Under the raised rim round a mower's engine opening, a bracket for the lid's gas spring hangs from 1.5 mm sheet, and this part must keep the sheet from bending there. Take the opening's edge at the underside of the rim's top as datum. The bracket's foot, 3 mm thick and 80 mm long, covers the first 25 mm outward, and the spring pushes with 150 N on a line 31 mm inward of the edge. The rim's top runs 82 mm outward, then its side leans out at 36° down to the body sheet, which lies 52.6 mm below the top. It sees rain and engine warmth, and 800 are needed a year.

With the lid open, the spring pushes down. The sheet stands alone from the outer end of the bracket's foot, 31 + 25 = 56 mm from the spring's line, and is bent there with 150 × 56 = 8.4 N m. An 80 mm width of 1.5 mm sheet would see about 280 MPa, enough to bend soft sheet for good.

A plate on edge that fills the hollow section ties the rim's top to the body sheet below. It is 3 mm mild steel, laser-cut flat, with no folds. Even where it is shallowest, 49.5 mm, it carries the same moment at about 7 MPa, so thickness follows from welding to thin sheet, not from strength.

The outline follows the hollow with a few tenths of a millimetre of gap for the welds. The top edge steps down 3 mm over the first 25 mm, so the bracket's foot lies between rib and sheet and is welded to both. The outer corners are cut off, to clear the bend at the top and the seam at the foot of the leaning side.

The part in OpenSCAD (millimetres):

```openscad
// Hump rib. Fills the section of the hump (the raised rim) under the bracket of a strut (the gas spring).
// x runs outward from the mower's middle, with the opening's edge at x = 412; y runs down from the hump's underside.

$fn = 96;

SKIN_T = 1.5;
CORNER_Y = -460;
CORNER_Z = 448;
TOP_SLOPE = 8.3;
HUMP_Y = -48;
HUMP_Z = 567;
HUMP_SLOPE = 7.2;
HUMP_X = 494;
HUMP_LEAN = 36;
BAY = [[290, -437], [385, -180], [412, -50], [412, 322]];  // left edge of the engine bay
STRUT_X = 381;
STRUT_FOOT_Y = 165;
BRACKET_T = 3;
// a rib under each strut's foot ties the hump to the shell
RIB_T = 3;
RIB_NOTCH = 5;
BRACKET_W = 46;
WELD_GAP = 0.3;

function top_z(y) = CORNER_Z + (y - CORNER_Y) * tan(TOP_SLOPE);

function hump_z(y) = HUMP_Z + (y - HUMP_Y) * tan(HUMP_SLOPE);

// The normal [y, z] of a plane that rises rearward at that angle.
function normal(slope) = [-sin(slope), cos(slope)];

BRACKET_X = STRUT_X + 10;
FOOT_SEAT = [STRUT_FOOT_Y, hump_z(STRUT_FOOT_Y)] - SKIN_T * normal(HUMP_SLOPE);

lean = tan(HUMP_LEAN) / cos(HUMP_SLOPE);
function wall(y) = [HUMP_X + (y + SKIN_T) * lean - (SKIN_T + WELD_GAP) * norm([1, lean]), y];
deep = (FOOT_SEAT - [0, top_z(0)]) * normal(TOP_SLOPE) - WELD_GAP / 2;
inner = BAY[3][0];
step = BRACKET_X + BRACKET_W + WELD_GAP;

linear_extrude(height = RIB_T, center = true)
    polygon([
        [inner, BRACKET_T],
        [step, BRACKET_T],
        [step, 0],
        [wall(0)[0] - RIB_NOTCH, 0],
        wall(RIB_NOTCH),
        wall(deep - RIB_NOTCH),
        [wall(deep)[0] - 2 * RIB_NOTCH, deep],
        [inner, deep]
    ]);
```
